This piece holds the lenses of round, matte black eyeglasses. Datum: face of the bridge at mid-width, level with the lens centres; x across, z up.

- Two replaceable lenses, 48.9 x 43.3 mm, curved to 131 mm radius, with a 110° edge bevel. Centres at x ±35, side edges about 3 mm behind the face's tangent there, turned 5.3° with it.
- A steel brow plate, 0.7 mm thick, its face curved to 380 mm radius, covers the front above z 10.8, 0.2 mm clear of the step's edge. Behind it stand four bosses, 2.5 mm wide and 2.6 long, at x ±9 and ±61, z 13. Their M1.4 screws have heads 4 mm wide and 0.5 high.
- Two nose pads with feet 3.3 x 19.5 mm, the middle of their nasal edges at x ±8.1, z −3.6, slanted 19.5°.
- 5 N on one lens with the other clamped.
- Sweat; up to 55 °C.
- 6,000 a year.

Cellulose acetate is light, pleasant on skin and stretches when warm, so a lens can snap in and out. The face's curve over 132 mm makes the piece 10 mm deep, so it is milled from both sides of an 11 mm tablet.

The openings are 47.4 x 42 mm, with a V-groove 0.6 mm deep that follows the lens's curve. The lens is 0.06 mm larger all round and stays tight.

A step 0.6 mm deep takes the plate, which stands 0.1 mm proud of the rims. The boss slots are 2.6 mm high, which locates the plate, and longer sideways at the outer pair, where acetate outgrows steel most. The seats leave 2.9 mm under the screw heads. As the bosses are 2.6 mm long, the heads always clamp acetate, and they lie 0.1 mm below the surface.

The pads stand in pockets 0.6 mm deep. In the 5 N test the bridge, about 4.8 mm high just past its middle, shares 5 × 38 = 190 N mm with the plate and carries some 11 MPa.

The part in CadQuery (millimetres):

```python
"""Front."""

from math import asin, cos, degrees, radians, sqrt, tan
import cadquery as cq

FACE_R = 380  # curve of the face in plan; straight from top to bottom
RIM_FACE, RIM_DEPTH = 0.1, 4.2  # face and back of the rims, below the plate's face
RIM_ROUND, CORNER_R = 0.5, 0.8
EYE_X, EYE_W, EYE_TOP, EYE_BOTTOM = 35, 47.4, 20.8, -21.2
EYE_WAIST, EYE_CROWN = 4, 3.5  # height of the eye's widest line, and X of its highest point
EYE_FULL = (0.85, 1, 0.8, 0.85)  # fullness of its quarters, from the upper outer one over the top; 0.7 is an ellipse
SEAM_Z = 10.6
END_X, END_TOP = 66, 17.2
BROW = [(0, 17), (4, 16.7), (7.5, 16.3), (10, 16.8), (14, 18.7), (21, 21.3), (36, 23.4), (54, 21), (END_X, END_TOP)]
KEYHOLE = [(0, 12.3), (3.5, 11.9), (5.6, 10.6), (6, 9.3), (5.7, 8)]
RIM = [(END_X, SEAM_Z - 0.2), (64, 9.2), (62.7, 6.8), (61.8, 1), (57.6, -11.2), (48.5, -20),
       (35, -23.6), (21, -19.8), (11, -10), (6.8, 1), KEYHOLE[-1]]
LENS_R = 131
SEAT_DEPTH = 2.9
LENS_BACK = sqrt(LENS_R ** 2 - (EYE_W / 2) ** 2)  # from the seat to the centre of the lens's sphere
GROOVE, BEVEL = 0.6, 110  # V-groove for the 110 degree bevel of an optician's edger; it follows the lens's sphere
WRAP = degrees(asin(EYE_X / FACE_R))  # each lens is turned with the face
STRETCH = 1 / cos(radians(WRAP))  # so it is this much wider than the eye looks from ahead
PAD_X = 8.1
PAD_Z = -3.6
PAD_SLANT = 19.5
PAD_W = 3.3
PAD = [(-10, 0.4), (-4, 3.4), (2.5, 4.4), (6, 3), (9.5, 0.4)]
PAD_FOOT, PAD_PLAY = 0.6, 0.05  # the foot stands in a pocket of the rim
PLATE_T = 0.7  # hard-rolled strip, which springs with the temples
BOSS_L = 2.6
BOSS_Z = 13
BOSSES = (-61, -9, 9, 61)
BOSS_HOLE, SWELL = 2.6, 0.004  # the holes locate the plate, and are slots by what acetate grows with heat and damp
SEAT_ROUND, CLAMPED = 1, 2.9  # acetate under a screw's head; the boss ends short of it, so that the screw, set to 0.03 N m, clamps the front
PLATE_HEAD_D = 4


def depth(x, below=0):
    """Y of the face at x, or of a layer so far below it."""
    return FACE_R - sqrt((FACE_R - below) ** 2 - x ** 2)


def lens_frame(side):
    return cq.Location((side * EYE_X, depth(EYE_X, SEAT_DEPTH), 0), (90, 0, side * WRAP))


def on_face(x, z, below):
    """On a layer below the face, with Z pointing rearward and square to it."""
    return cq.Location((x, depth(x, below), z), (-90, 0, degrees(asin(x / (FACE_R - below)))))


def boss_frame(x):
    return on_face(x, BOSS_Z, PLATE_T)


def pad_frame(side):
    """Under the pad's foot, with Y down along the rim's nasal edge."""
    return on_face(side * PAD_X, PAD_Z, RIM_DEPTH - PAD_FOOT) * cq.Location((0, 0, 0), (0, 0, 1), -side * PAD_SLANT)


def layer(near, far, bottom=-EYE_W):
    """All that lies between two depths below the face, from the bottom up."""
    return (
        cq.Workplane("XY", origin=(0, FACE_R, bottom))
        .circle(FACE_R - near)
        .circle(FACE_R - far)
        .extrude(EYE_W - bottom)
    )


def quarter(start, corner, end, full, count=100):
    """A conic from start to end, drawn towards the corner by its fullness."""
    points = []
    for k in range(count + 1):
        t = k / count
        a, b, c = (1 - t) ** 2, 2 * full * t * (1 - t), t ** 2
        x, y = ((a * s + b * m + c * e) / (a + b + c) for s, m, e in zip(start, corner, end))
        points.append(cq.Vector(x, y, 0))
    return cq.Edge.makeSpline(points)


def eye(grow=0, stretch=1):
    """Points round the panto shape of one opening."""
    x, top, bottom = (EYE_W / 2 + grow) * stretch, EYE_TOP + grow, EYE_BOTTOM - grow
    ends = [(x, EYE_WAIST), (EYE_CROWN, top), (-x, EYE_WAIST), (0, bottom)]
    corners = [(x, top), (-x, top), (-x, bottom), (x, bottom)]
    quarters = [quarter(ends[k], corners[k], ends[(k + 1) % 4], full) for k, full in enumerate(EYE_FULL)]
    return [q.positionAt(k / 8) for q in quarters for k in range(8)]


def corner(a, b):
    """Where the round of a clockwise corner leaves curve a and meets curve b, as their parameters."""
    u, v = a.paramAt(1), b.paramAt(0)
    for _ in range(60):
        ta, tb = a.tangentAt(u, mode="parameter"), b.tangentAt(v, mode="parameter")
        # between the centres of the circles that touch a at u and b at v
        gap = b.positionAt(v, mode="parameter") - a.positionAt(u, mode="parameter")
        gap = gap + cq.Vector(tb.y - ta.y, ta.x - tb.x, 0) * CORNER_R
        turn = ta.cross(tb).z
        u += gap.cross(tb).z / turn
        v += gap.cross(ta).z / turn
    return u, v


def outline():
    """The front's outer edge as seen from ahead, clockwise from the brow."""
    brow = [(-x, z) for x, z in BROW[:0:-1]] + BROW
    keyhole = KEYHOLE[:0:-1] + [(-x, z) for x, z in KEYHOLE]
    left_rim = [(-x, z) for x, z in RIM[::-1]]
    brow, right, keyhole, left = (
        cq.Edge.makeSpline([cq.Vector(x, z, 0) for x, z in points]) for points in (brow, RIM, keyhole, left_rim)
    )
    right_end = cq.Edge.makeLine(brow.endPoint(), right.startPoint())
    left_end = cq.Edge.makeLine(left.endPoint(), brow.startPoint())
    curves = [brow, right_end, right, keyhole, left, left_end]

    corners = [corner(a, b) for a, b in zip(curves, curves[1:] + curves[:1])]
    sides = [curve.trim(corners[k - 1][1], corners[k][0]) for k, curve in enumerate(curves)]
    edges = []
    for a, b in zip(sides, sides[1:] + sides[:1]):
        edges += [a, cq.Edge.makeTangentArc(a.endPoint(), a.tangentAt(1), b.startPoint())]
    return cq.Wire.assembleEdges(edges)


def ridge(grip=0, count=48):
    """Points round the groove's root from its bottom, on the lens's sphere, each with its outward direction."""
    edge = cq.Edge.makeSpline(eye(GROOVE + grip, STRETCH), periodic=True)
    for at in ((k / count + 0.75) % 1 for k in range(count)):
        p, out = edge.positionAt(at), edge.tangentAt(at).cross(cq.Vector(0, 0, 1))
        yield p + cq.Vector(0, 0, sqrt(LENS_R ** 2 - p.Length ** 2) - LENS_BACK), out


def bevel(grip=0):
    """The double cone that groove and lens share."""
    root = list(ridge(grip))
    ahead, behind = (
        [cq.Vector(p.x, p.y, z) - out * (abs(z - p.z) / tan(radians(BEVEL / 2))) for p, out in root]
        for z in (RIM_DEPTH, -RIM_DEPTH)
    )
    rings = (behind, [p for p, _ in root], ahead)
    parameters = list(range(len(root) + 1))
    wires = [
        cq.Wire.assembleEdges([cq.Edge.makeSpline(ring, periodic=True, parameters=parameters)])
        for ring in rings
    ]
    return cq.Solid.makeLoft(wires, True)


def boss_slot(x):
    """From and to, in X: the boss leans with the face, and the acetate grows about its middle."""
    return sorted((x * (1 - BOSS_L / FACE_R - SWELL), x * (1 + SWELL)))


def pad_pocket():
    """Room for the pad's foot, with play all round."""
    return (
        cq.Workplane("XY")
        .center(0, -(PAD[0][0] + PAD[-1][0]) / 2)
        .rect(2 * (PAD_W + PAD_PLAY), PAD[-1][0] - PAD[0][0] + 2 * PAD_PLAY)
        .extrude(RIM_DEPTH)
        .edges("|Z")
        .fillet(CORNER_R + PAD_PLAY)
        .val()
    )


def head_seat():
    return (
        cq.Workplane("XY")
        .circle(PLATE_HEAD_D / 2 + SEAT_ROUND)
        .extrude(2 * SEAT_ROUND)
        .edges("<Z")
        .fillet(SEAT_ROUND)
        .val()
    )


opening = (
    cq.Workplane("XZ", origin=(EYE_X, 0, 0))
    .spline([(p.x, p.y) for p in eye()], periodic=True, makeWire=True)
    .extrude(-4 * RIM_DEPTH)
    .val()
)
front = (
    cq.Workplane("XZ")
    .placeSketch(cq.Sketch().face(outline()))
    .extrude(-4 * RIM_DEPTH)
    .cut(opening)
    .cut(opening.mirror("YZ"))
    .intersect(layer(RIM_FACE, RIM_DEPTH))
)
front = front.faces("%CYLINDER").edges("not |Y").fillet(RIM_ROUND)

# step for the brow plate, and the lens grooves
front = front.cut(layer(-1, PLATE_T, SEAM_Z))
groove = bevel().moved(lens_frame(1))
front = front.cut(groove).cut(groove.mirror("YZ"))

# pockets for the pads
pocket = pad_pocket().moved(pad_frame(1))
front = front.cut(pocket).cut(pocket.mirror("YZ"))

# slots for the bosses and seats for the screw heads
for x in BOSSES:
    start, end = boss_slot(x)
    slot = (
        cq.Workplane("XZ", origin=((start + end) / 2, 0, BOSS_Z))
        .slot2D(end - start + BOSS_HOLE, BOSS_HOLE)
        .extrude(-4 * RIM_DEPTH)
    )
    seat = head_seat().moved(boss_frame(x) * cq.Location((0, 0, CLAMPED)))
    front = front.cut(slot).cut(seat)

result = front
```
